- Closes the front and top of a small radio receiver for toy trains, and shows its channel.
- Datum: receiver's underside, front face and mid-plane.
- Housing: front wall 1.2 thick, from height 9.6 up. It leans back by 0.6 degrees, to 0.27 behind the datum at the roof, and has an opening that narrows from 14.6 at its foot to 14.1 at the roof. The opening goes on through the roof (outer face at height 32, inner 30.8), back to 14.2 behind the front. There the housing's back wall rises over the roof in a half-round 13.8 wide, up to height 38.3, and shuts the space over the opening from behind.
- In the base's front wall the opening is 14.2 wide and ends in an arch, lowest at 6.5.
- A channel slider works behind the front: plate 8.6 x 21, its face 1.7 behind the front, centred at height 18. Its knob, 6.9 wide and 6.9 high over arched ends that fall off by 1.2 at the corners, comes through and moves 3 mm up and down from there, in four places 2 mm apart.
- A wire aerial loops up through the roof to height 36.2 and must be covered without screening it.
- The cap goes in from below with the circuit board, and a child must not be able to pull it out. 100,000 a year.

The cap needs a front, a roof over the aerial, and a hold that costs no screw. One ABS moulding gives all three, and lets radio through.

The front is a plate 1.2 thick and 14 wide, with an arched foot for the base. From its round top an arch runs back 12.75 mm over the opening in the roof. Its inside is 5.55 in radius and reaches height 36.9, which clears the aerial.

Behind the plate a flange on each side reaches 1.5 past its edge, and so 1.2 to 1.4 behind the housing's wall. The cap can be slid in from below but not pulled out forward.

The window is 7.3 x 14.6: the knob's half length and travel, 3.45 + 3, stay inside its half length of 7.3. The window's ends are arched too, by 1.3: at the corners the knob's 2.25 + 3 stay inside 6. Four ticks, 2 mm apart, mark the channels. Arch and flanges all draw along the arch, so the mould needs no slide. But the flanges must end under the roof, at height 30.75, and the arch's foot lies at 31: left open, the slit between them would be 0.25 wide and 1.3 deep, which is too thin a blade for the mould's steel. So each slit is filled up to the arch, no further out than 7 from the mid-plane, where the roof's opening has room for it.

CAD program (CadQuery, mm):

```python
"""Receiver cap. z = 0 is the receiver's underside and y = 0 its mid-plane; x runs back from the receiver's middle, so its front face lies at x = -15.9."""

import cadquery as cq

PITCH, PLATE, BRICK = 8, 3.2, 9.6
HALF_4 = 4 * PITCH / 2 - 0.1  # outline, 0.2 under the grid
WALL = 1.2
DRAFT = 0.6
CHANNEL_STEP = 2
WINDOW_L = 14.6
WINDOW_W = 7.3
TOWER_H = 10 * PLATE
CAP_TOP = 4 * BRICK
CAP_HALF, CAP_BOTTOM, CAP_BACK = 7, 6.6, -1.9
RECEIVER_WINDOW_Z = 18


def barrel_shape(x, width, y0, y1, bulge0, bulge1):
    """Straight sides and arched ends; y0 and y1 are the ends' middles."""
    half = width / 2
    return (
        cq.Workplane("YZ", origin=(x, 0, 0))
        .moveTo(-half, y0 + bulge0)
        .threePointArc((0, y0), (half, y0 + bulge0))
        .lineTo(half, y1 - bulge1)
        .threePointArc((0, y1), (-half, y1 - bulge1))
        .close()
    )


def slider_window(x, y, more=0):
    return barrel_shape(x, WINDOW_W + 2 * more, y - WINDOW_L / 2 - more, y + WINDOW_L / 2 + more, 1.3, 1.3)


front, back, spring = -HALF_4 + 0.05, -HALF_4 + 0.05 + WALL, CAP_TOP - CAP_HALF
arch = (
    cq.Sketch()
    .push([(0, spring)])
    .circle(CAP_HALF - 0.02)
    .circle(CAP_HALF - 1.45, mode="s")
    .reset()
    .push([(0, (TOWER_H - 1) / 2)])
    .rect(20, TOWER_H - 1, mode="s")
    .reset()
)

cap = barrel_shape(front, 2 * CAP_HALF, CAP_BOTTOM, CAP_TOP, BRICK - CAP_BOTTOM, CAP_HALF - 0.01).extrude(WALL)
cap = cap.union(
    cq.Workplane("YZ", origin=(back, 0, 0)).placeSketch(arch).extrude(CAP_BACK - back, taper=DRAFT)
)

flange_bottom, flange_top = BRICK + 1.5, TOWER_H - WALL - 0.05
for side in (-1, 1):  # flanges that key it behind the front wall
    flange = (
        cq.Workplane("XY", origin=(0, 0, flange_bottom))
        .polyline([
            (back, side * 5.6),
            (back, side * CAP_HALF),
            (back + 0.3, side * CAP_HALF),
            (back + 0.3, side * 8.5),
            (back + 1.3, side * 8.5),
            (back + 1.3, side * 5.6),
        ])
        .close()
        .extrude(flange_top - flange_bottom)
    )
    # fills the slit under the arch's foot
    fill = (
        cq.Workplane("XY", origin=(back + 0.65, side * (5.6 + CAP_HALF) / 2, flange_top))
        .rect(1.3, CAP_HALF - 5.6)
        .extrude(TOWER_H - 0.9 - flange_top)
    )
    cap = cap.union(flange).union(fill)

cap = cap.cut(slider_window(front, RECEIVER_WINDOW_Z).extrude(WALL))
cap = cap.cut(slider_window(front, RECEIVER_WINDOW_Z, 0.5).extrude(0.3))

# The four places of a channel slider.
ticks = (
    cq.Workplane("YZ", origin=(front, 5.5, RECEIVER_WINDOW_Z))
    .rarray(1, CHANNEL_STEP, 1, 4)
    .rect(1.4, 0.7)
    .extrude(0.2)
)
cap = cap.cut(ticks)

result = cap
```
